Suction and delivery of an acid pump each enter through a screwed adapter, and a seal is wanted between adapter and body that does not depend on how tight the plastic thread stays. Measured from the flat floor of the body's socket, the plain bore is 25.5 mm in diameter for 4 mm, and thread follows; the adapter's nose is 22.9 mm in diameter, narrows to 22.1 mm at its tip, stops 0.3 mm off the floor and has a shoulder at 4.3 mm. The liquid is HF, other acids, peroxide or ammonia at 4.1 bar, or at 2 bar when it is 100 °C, and rubber is excluded. Pumps are built at 500 a year with two such joints in each, so 1,000 seals.

Rubber is ruled out and the thread may relax, so the seal has to grip radially between nose and bore. A plain PTFE band does that, turned and parted off from bar.

The gap between nose and bore is (25.5 - 22.9) / 2 = 1.3 mm. I make the wall 1.5 mm, so the nose squeezes it by 0.2 mm, or 13%, however tight the thread is. The outside matches the bore at 25.5 mm. The inside is then 22.5 mm, wide enough for the 22.1 mm tip to enter before the nose spreads the band.

PTFE creeps out of any open joint, so the band should fill its space. It is 4 mm long and ends where the thread begins. Squeezed to 1.3 mm at constant volume it would need about 4 x (25.5² - 22.5²) / (25.5² - 22.9²) = 4.6 mm. The shoulder stops it at 4.3 mm, and the rest moves into the small gap under the nose.

The part in CadQuery (millimetres):

```python
"""Port seal."""

import cadquery as cq

M27 = (27, 1.5)
SEAL_T = 1.5
SEAL_L = 4

thread = M27

d = thread[0] - thread[1]

result = cq.Workplane("XY").circle(d / 2).circle(d / 2 - SEAL_T).extrude(SEAL_L)
```
